Two sprung front arms of an indoor model car hang on this piece, which joins them to floor, tub and hood. Taking x rearward from the front axle, y rightward and z up from the ground, it stands on the floor at z 6 (z 4.5 ahead of x 9.7) with M2 screws through (12,±12) and 2.5 mm tapered sockets at (16.6,±11), grips the tub's front wall (x 15.6 to 17.2, open within y ±12.55), and fills a hood 19.2 mm wide inside, front x −9.6, that rests on z 18.7. The arms (x −4.8 to 3) go in from below, with 3.6 mm spring spigots that reach in to y ±6.3 at x −0.9, turn on lengthwise M2 screws at y ±3.2, z 10, stop 3.2° up when their faces at y ±7.5 touch, and bring 38 N rearward and 29 N outward at (−2.3,±21.4); spring holders sit on z 18.7 with M2 screws at (−7.2,−3.3) and (5.4,3.3) and ribs 1 x 4 x 0.7 at x −4.3 and 2.5, and a bar (x 5 to 8, top z 7.7) slides beneath; 100 a year.

The knock on an arm decides the pivots. The screw is held at both ends, about 9 mm apart, so the front lug takes (38 × 18.2 + 29 × 5.5) / 9 = 95 N. Over 1.8 x 2.05 mm that is 26 MPa, which PLA bears.

I print it in PLA upside down on its top face, which leaves the spring holders a flat seat, and drill the front lug. The screws turn freely there and cut their thread in the 4.4 mm cross wall behind.

A spine stands between the arms, with sloping flanks that meet each arm's face at 3.2°. Grooves in the top keep the spring holders square.

Below, a channel guides the steering bar with 0.15 mm front and rear. Two columns stand on the floor round the long screws. Behind them, hooks take the tub's wall between two faces, and tapered pegs square the piece on the floor without play. The nose is 0.15 mm a side smaller than the hood, which it locates.

The model, in build123d:

```python
"""Bulkhead."""

from math import cos, radians, tan
from build123d import *

SLIDE_GAP = 0.25  # a side, between printed faces that slide or slip in
PILOT_GAP = 0.15  # a side, between printed faces that locate a piece
END_GAP = 0.2  # end play of a pivot
LEAD_IN = 0.3
M2_PILOT = 1.7
M2_CLEAR = 2.2
M2_PIVOT = 2.05  # drilled; turns on an M2 screw
PEG_ROOT, PEG_TIP, PEG_H = 2.5, 2, 1.8  # tapered pegs, which the screws beside them draw home without play
FLOOR_LOW = 4.5
FLOOR_TOP = 6
TUB_FRONT = 15.6
WALL = 1.6
NOSE_X, NOSE_W, NOSE_R, NOSE_WALL = -11, 22, 3, 1.4
COLUMN_X = 12
COLUMN_Y = 12
COLUMN_R = 2.8
HOOD_REAR = COLUMN_X + COLUMN_R
SEAM_Z = 18.7
CROSS_WALL_REAR, NOSE_BLOCK_Z, SPINE_Z = 7.6, 12.3, 14  # the nose block is the spigot of the hood's skirt
PIVOT_SCREW_X = -6.8
HOOK_NECK_Y, HOOK_Y, HOOK_T = 12.4, 14.4, 1.4  # two hooks take the tub's front wall between them and the columns
HOOK_PEG_X = 16.6  # pegs under the hooks square the bulkhead on the floor
PIVOT_Y, PIVOT_Z, ARM_HUB_R = 3.2, 10, 2.6  # level with the steering bar's eyes, so that a bump doesn't steer
ARM_FRONT = -4.8
ARM_REAR = 3
BUMP = 3.2
FINGER_IN = 7.5
SPRING_X = (ARM_FRONT + ARM_REAR) / 2
SPRING_FITTED = 5.7
SPIGOT_D = 3.6
FINGER_SPIGOT = 1.2
CAP_REACH = 6.3
CAP_W = 5.4
CAP_BLADE = 1.2
CAP_RIB_AT, CAP_RIB = 2.9, (1, 4, 0.7)  # runs in a groove across the bulkhead
CAP_SET = 0.5  # each cap slides this far either way under its screw, which sets that wheel's ride height
CAP_Y = FINGER_IN - SPRING_FITTED - CAP_BLADE + CAP_W / 2
BAR_FRONT, BAR_REAR, BAR_TOP = 5, 8, 7.7
HIGH = (Align.CENTER, Align.CENTER, Align.MAX)
SIDES = (-1, 1)


def level(z):
    return Plane.XY.offset(z)


def end_view(x):
    """Sketch plane with y and z; it extrudes rearward."""
    return Plane.YZ.offset(x)


def block(xs, ys, zs, mode=Mode.ADD):
    """A box between two values on each axis."""
    with Locations([tuple(sum(ends) / 2 for ends in (xs, ys, zs))]):
        Box(*(abs(b - a) for a, b in (xs, ys, zs)), mode=mode)


def about(middle, size):
    return middle - size / 2, middle + size / 2


def turned(*outline):
    """A half section of (radius, z) points, to revolve about z."""
    with BuildSketch(Plane.XZ) as section:
        Polygon(*outline, align=None)
    return section.sketch


def peg(way):
    """A locating peg on z = 0 that points up (way 1) or down (-1)."""
    with BuildPart(mode=Mode.PRIVATE) as cone:
        revolve(turned((0, 0), (PEG_ROOT / 2, 0), (PEG_TIP / 2, way * PEG_H), (0, way * PEG_H)), Axis.Z)
    return cone.part


def nose_plan():
    """Outline of bulkhead and hood, with the two screw columns."""
    with BuildSketch() as plan:
        with Locations(((NOSE_X + HOOD_REAR) / 2, 0)):
            Rectangle(HOOD_REAR - NOSE_X, NOSE_W)
        fillet(plan.vertices().group_by(Axis.X)[0], NOSE_R)
        with Locations((COLUMN_X, 0)):
            Rectangle(2 * COLUMN_R, 2 * (COLUMN_Y + COLUMN_R))
        corners = plan.vertices().filter_by(lambda v: abs(v.Y) > COLUMN_Y)
        fillet(corners.group_by(Axis.X)[0], COLUMN_R - 0.1)
        fillet(plan.vertices().filter_by(lambda v: abs(v.Y) > COLUMN_Y).group_by(Axis.X)[-1], 0.6)
    return plan.sketch


COLUMNS = [(COLUMN_X, side * COLUMN_Y) for side in SIDES]
NOSE_INSIDE = NOSE_W / 2 - NOSE_WALL
HOOK_PEGS = [(HOOK_PEG_X, side * (NOSE_INSIDE + HOOK_NECK_Y) / 2, FLOOR_TOP) for side in SIDES]
LUG_FRONT, LUG_REAR = ARM_FRONT - END_GAP, ARM_REAR + END_GAP  # faces that hold the arms
CAP_SCREWS_AT = [(SPRING_X + side * CAP_REACH, side * CAP_Y) for side in SIDES]


def nose_room(gap=0):
    """Plan of the inside of the hood, open to the rear."""
    with BuildSketch() as plan:
        with Locations((NOSE_X + NOSE_WALL + gap, 0)):
            RectangleRounded(2 * NOSE_W, 2 * (NOSE_INSIDE - gap), NOSE_R - NOSE_WALL - gap, align=(Align.MIN, Align.CENTER))
    return plan.sketch


def bump_stop(z):
    """Where an arm's inner face lies at height z on full bump."""
    return PIVOT_Y + (FINGER_IN - PIVOT_Y) / cos(radians(BUMP)) - (z - PIVOT_Z) * tan(radians(BUMP)), z


guide_top, (rib_w, rib_l, rib_h) = BAR_TOP + SLIDE_GAP, CAP_RIB
wall_front, wall_rear = TUB_FRONT - PILOT_GAP, TUB_FRONT + WALL + PILOT_GAP
pivots = [(side * PIVOT_Y, PIVOT_Z) for side in SIDES]
with BuildPart() as bulkhead:
    with BuildSketch(level(NOSE_BLOCK_Z)):
        add(nose_room(PILOT_GAP))
    extrude(amount=SEAM_Z - NOSE_BLOCK_Z)
    chamfer(bulkhead.edges().group_by(Axis.Z)[-1], LEAD_IN)
    block((LUG_REAR, 2 * NOSE_W), about(0, NOSE_W), (0, SEAM_Z), Mode.SUBTRACT)
    with BuildSketch(end_view(LUG_FRONT)):  # room for the arms; the spine between them is their bump stop
        Polygon((0, 0), (NOSE_W, 0), (NOSE_W, SEAM_Z), bump_stop(SEAM_Z), bump_stop(SPINE_Z), (0, SPINE_Z), align=None)
        mirror(about=Plane.YZ)
    extrude(amount=LUG_REAR - LUG_FRONT, mode=Mode.SUBTRACT)
    for side in SIDES:  # the fingers' spigots pass here
        block(about(SPRING_X, SPIGOT_D + 2 * SLIDE_GAP), (side * (FINGER_IN - FINGER_SPIGOT - SLIDE_GAP), side * NOSE_W), (0, SEAM_Z), Mode.SUBTRACT)
    with BuildSketch(end_view(PIVOT_SCREW_X)):  # front lug
        with Locations((0, PIVOT_Z)):
            SlotCenterToCenter(2 * PIVOT_Y, 2 * ARM_HUB_R)
            Rectangle(2 * (PIVOT_Y + ARM_HUB_R), NOSE_BLOCK_Z - PIVOT_Z, align=(Align.CENTER, Align.MIN))
    extrude(amount=LUG_FRONT - PIVOT_SCREW_X)
    with BuildSketch(level(FLOOR_LOW)):  # cross wall, side walls and columns
        add(nose_plan())
        with Locations((LUG_REAR, 0)):
            Rectangle(2 * NOSE_W, 2 * NOSE_W, align=(Align.MIN, Align.CENTER), mode=Mode.INTERSECT)
    extrude(amount=SEAM_Z - FLOOR_LOW)
    with BuildSketch(level(FLOOR_TOP)):  # hooks
        Polygon((COLUMN_X, NOSE_INSIDE), (wall_rear + HOOK_T, NOSE_INSIDE), (wall_rear + HOOK_T, HOOK_Y), (wall_rear, HOOK_Y), (wall_rear, HOOK_NECK_Y),
                (wall_front, HOOK_NECK_Y), (wall_front, HOOK_Y - 1), (COLUMN_X, HOOK_Y - 1), align=None)
        mirror(about=Plane.XZ)
    extrude(amount=SEAM_Z - FLOOR_TOP)
    mouth = bulkhead.edges().group_by(Axis.Z)[-1].filter_by_position(Axis.X, wall_front - 0.01, wall_rear + 0.01)
    chamfer(mouth.filter_by(lambda e: abs(e.center().Y) > HOOK_NECK_Y - 0.01), LEAD_IN)
    block((LUG_REAR, HOOD_REAR), (-NOSE_INSIDE, NOSE_INSIDE), (0, guide_top), Mode.SUBTRACT)
    block((CROSS_WALL_REAR, HOOD_REAR), (-NOSE_INSIDE, NOSE_INSIDE), (0, SEAM_Z), Mode.SUBTRACT)
    block((BAR_FRONT - PILOT_GAP, BAR_REAR + PILOT_GAP), about(0, 2 * NOSE_W), (0, guide_top), Mode.SUBTRACT)  # guide of the bar
    block((BAR_REAR, HOOD_REAR), about(0, 2 * NOSE_W), (0, FLOOR_TOP), Mode.SUBTRACT)  # the columns stand on the floor
    foot = peg(-1)
    with Locations(HOOK_PEGS):
        add(foot)
    with Locations(COLUMNS):
        Hole(M2_CLEAR / 2)
    for x, length, d in ((PIVOT_SCREW_X, LUG_FRONT - PIVOT_SCREW_X, M2_PIVOT), (LUG_REAR, CROSS_WALL_REAR - LUG_REAR, M2_PILOT)):
        with BuildSketch(end_view(x)):
            with Locations(pivots):
                Circle(d / 2)
        extrude(amount=length, mode=Mode.SUBTRACT)
    with Locations([(x, y, SEAM_Z) for x, y in CAP_SCREWS_AT]):
        CounterSinkHole(M2_PILOT / 2, M2_PILOT / 2 + LEAD_IN, SEAM_Z - NOSE_BLOCK_Z - 1, 90)
    with Locations([(SPRING_X + side * (CAP_REACH - CAP_RIB_AT), 0, SEAM_Z) for side in SIDES]):  # grooves of the spring caps
        Box(rib_w + END_GAP, 2 * (CAP_Y - CAP_W / 2 + rib_l + CAP_SET + END_GAP), rib_h + END_GAP, align=HIGH, mode=Mode.SUBTRACT)

result = bulkhead.part
```
